- Job: turns the pull of a crank's link into the stroke of a wire-feed carriage, at right angles to it. It swings through 31°, 763 times a minute.
- Datum: the upright pivot axis, and the wire's height.
- Pivot: a bronze bush, 32 mm outside, between fixed faces 25 mm below and 15 mm above the wire.
- Carriage: driven by a roller 108 mm from the pivot. The roller hangs under its stud's shoulder, which sits 3 mm above the wire. The stud is 10 mm thick and 23 mm long, threaded at its end. The carriage's jaws reach 2 mm above the wire.
- Link: its ball joint is 90 mm from the pivot, at 90° to the roller and level with the wire. A spacer under it ends 12 mm below the wire; an M10 bolt comes from above.
- Load: 1 kN at the roller. 120 a year.

A pull of 1 kN at 108 mm means 1.2 kN at the link's 90 mm, reversing 763 times a minute. Fatigue rules, so I choose 42CrMo4 and blend both arms into the hub with 7 mm radii.

The arms lie at different heights. The roller's arm is 11 mm thick and runs from 3 mm above the wire, 1 mm over the carriage's jaws. It tapers toward the roller to save moving mass. Near the hub it is about 27.6 mm wide: 1,000 × 78 / (11 × 27.6² / 6) = 56 N/mm². The link's arm lies low, with its top 12 mm under the wire, and is 26 mm wide and 12.9 mm thick. It sees about 52 N/mm².

The hub is 54 mm across and 39.8 mm high, which leaves 0.2 mm of end play. Its bore takes the bush as a press fit. One arm has a plain hole for the stud, the other an M10 thread.

The piece is milled from both sides, since each arm faces its own way.

The part in build123d (millimetres):

```python
"""Feed rocker."""

from build123d import *

END_PLAY = 0.2
ROCKER_IN = 90
ROCKER_OUT = 108
ROCKER_Z = (-25, 15)
ROCKER_BUSH_OD = 32
ROCKER_HUB, ROCKER_ARM = 54, (3, 14)
BALL_W = 16
BALL_SPACER = 4
X, Y, Z = Vector(1, 0, 0), Vector(0, 1, 0), Vector(0, 0, 1)
ADD = Mode.ADD
CUT = Mode.SUBTRACT


def both(half, middle=0):
    return middle - half, middle + half


def oblong(us, vs, r=0):
    return [(us[0], vs[0], r), (us[1], vs[0], r), (us[1], vs[1], r), (us[0], vs[1], r)]


def symmetric(half):
    """The corners of an outline from those of its right half."""
    return [*half, *((-c[0], *c[1:]) for c in half[::-1])]


def across(axis, at):
    return Plane.YZ.offset(at) if axis == X else Plane.XZ.offset(-at) if axis == Y else Plane.XY.offset(at)


def outline(corners, plane=Plane.XY):
    """A polygon; a third number rounds its corner."""
    with BuildSketch(plane) as sketch:
        Polygon(*[c[:2] for c in corners], align=None)
        for u, v, r in (c for c in corners if len(c) > 2 and c[2]):
            fillet(sketch.vertices().sort_by_distance((u, v, 0))[0], r)
    return sketch.sketch


def rounds(axis, d, span, places=((0, 0),), mode=ADD):
    with BuildSketch(across(axis, min(span))) as sketch:
        with Locations(*places):
            Circle(d / 2)
    extrude(sketch.sketch, abs(span[1] - span[0]), dir=axis, mode=mode)


def bores(axis, d, span, places=((0, 0),)):
    rounds(axis, d, span, places, CUT)


def round_off(sketch, r, near):
    """Rounds the corners of a sketch that lie nearest to the given places."""
    fillet([sketch.vertices().sort_by_distance((*place, 0))[0] for place in near], r)


def rocker_arm(corners, end, end_d, span, joints):
    """An arm from the hub to its round end, blended into both."""
    with BuildSketch(across(Z, span[0])) as plan:
        Circle(ROCKER_HUB / 2)
        add(outline(corners))
        with Locations(end):
            Circle(end_d / 2)
        round_off(plan, 7, joints)
    extrude(plan.sketch, span[1] - span[0])


low, high = ROCKER_Z[0] + END_PLAY / 2, ROCKER_Z[1] - END_PLAY / 2
with BuildPart() as rocker:
    rounds(Z, ROCKER_HUB, (low, high))
    rocker_arm(symmetric([(16, 0), (8, ROCKER_OUT)]), (0, ROCKER_OUT), 24, ROCKER_ARM, symmetric([(14, 23), (9, ROCKER_OUT - 8)]))
    rocker_arm(oblong((0, ROCKER_IN), both(13)), (ROCKER_IN, 0), 26, (low, -BALL_W / 2 - BALL_SPACER), [(24, y) for y in both(13)])
    bores(Z, ROCKER_BUSH_OD, ROCKER_Z)
    bores(Z, 10, ROCKER_Z, [(ROCKER_IN, 0), (0, ROCKER_OUT)])

result = rocker.part
```
